The tool axis of a palletizing robot needs its motor pinion. It drives a hardened gear of module 2, 76 teeth, 20° and 18 mm face, at 102 mm centre distance.

All depths are below the motor's flange. The shaft is 22 mm thick, has its shoulder at 5 and ends at 45. It has a 6 x 6 x 32 key and an M8 thread in its end. The gear lies between 28 and 46. The pinion goes in together with the motor, through a 60 mm bore.

The motor gives 9.5 N m continuously and about 29 at its peak, at up to 3,000 rpm, and reverses with every carton. The teeth run in grease. Flanks won't be ground after hardening. 200 a year.

Centre distance and module fix the teeth: 2 × 102 / 2 - 76 = 26. The tip circle is then 56 mm and passes the 60 mm bore with 2 mm all round.

At 29 N m the tooth force is 29 / 0.026 = 1.1 kN. On an 18 mm face that bends the teeth with about 90 MPa. Constant reversing and wear call for case-hardened 16MnCr5, turned and then hobbed. Hardening swells the gear by up to 0.1%, and the flanks stay as hobbed, so each tooth is cut 0.08 mm thin.

A hub 40 across runs from the teeth up to the shaft's shoulder, which makes the pinion 41 mm long. Its lower face lies at 46, 1 mm beyond the shaft's end, so a bolt and washer there press the pinion against the shoulder. That clamping takes the play out of each reversal. The keyway is 6.07 wide, so the pinion slides over its key.

The model, in CadQuery:

```python
"""Wrist pinion. z = 0 is its lower face, 46 below the motor's flange; z points up to the flange."""

import math
import cadquery as cq


def polar(radius, angle):
    return radius * math.cos(math.radians(angle)), radius * math.sin(math.radians(angle))


PRESSURE_ANGLE, BACKLASH = 20, 0.06  # of all gears; what each tooth is thinner at least, once it is hardened
QUENCH_GROWTH = 0.001  # the share of its size by which hardening swells a gear at most


def thinning(module, teeth):
    """What the hob takes off a tooth: its backlash, and what the quench gives back, as no flank is ground afterwards"""
    return round(BACKLASH + QUENCH_GROWTH * module * teeth * math.tan(math.radians(PRESSURE_ANGLE)), 2)


def gear_outline(module, teeth):
    """Involute teeth as hobbed, one of them on +x."""
    pitch, pressure = module * teeth / 2, math.radians(PRESSURE_ANGLE)
    base, root, tip = pitch * math.cos(pressure), pitch - 1.25 * module, pitch + module
    middle = (base + tip) / 2

    def half(radius):
        roll = math.acos(min(base / radius, 1))
        return math.degrees((math.pi * module / 2 - thinning(module, teeth)) / (2 * pitch) + math.tan(pressure) - pressure - math.tan(roll) + roll)

    shape = cq.Workplane("XY").moveTo(*polar(root, -half(root)))
    for k in range(teeth):
        angle = 360 * k / teeth
        shape = (
            shape.lineTo(*polar(base, angle - half(base)))
            .threePointArc(polar(middle, angle - half(middle)), polar(tip, angle - half(tip)))
            .lineTo(*polar(tip, angle + half(tip)))
            .threePointArc(polar(middle, angle + half(middle)), polar(base, angle + half(base)))
            .lineTo(*polar(root, angle + half(root)))
            .lineTo(*polar(root, angle + 360 / teeth - half(root)))
        )
    return shape.close()


SHAFT, KEY = 22, (6, 6)  # the motor's shaft and its DIN 6885 key
KEYWAY_PLAY = 0.07  # the hubs' keyways are D10, the sliding fit of DIN 6885
SHAFT_STEP = 5
J4_GEAR = -138
J4_DECK = -92
WRIST_MODULE = 2
WRIST_TEETH = 26
WRIST_FACE = 18
HUB = 40
EDGE = 0.5  # chamfers

length = J4_DECK - SHAFT_STEP - J4_GEAR
tip = WRIST_MODULE * (WRIST_TEETH + 2) / 2
keyway = (KEY[0] + KEYWAY_PLAY, SHAFT / 2 + KEY[1] / 2 - 0.2)

# half section (radius, z); the chamfers of the toothed rim run out past the tips
blank = (
    cq.Workplane("XZ")
    .polyline([
        (SHAFT / 2 + EDGE, 0),
        (tip - EDGE, 0),
        (tip + EDGE, 2 * EDGE),
        (tip + EDGE, WRIST_FACE - 2 * EDGE),
        (tip - EDGE, WRIST_FACE),
        (HUB / 2, WRIST_FACE),
        (HUB / 2, length - EDGE),
        (HUB / 2 - EDGE, length),
        (SHAFT / 2 + EDGE, length),
        (SHAFT / 2, length - EDGE),
        (SHAFT / 2, EDGE),
    ])
    .close()
    .revolve(360, (0, 0, 0), (0, 1, 0))
)

wheel = blank.intersect(gear_outline(WRIST_MODULE, WRIST_TEETH).extrude(200, both=True))
wheel = wheel.cut(cq.Workplane("XY").box(keyway[1], keyway[0], 400, centered=(False, True, True)))

result = wheel
```
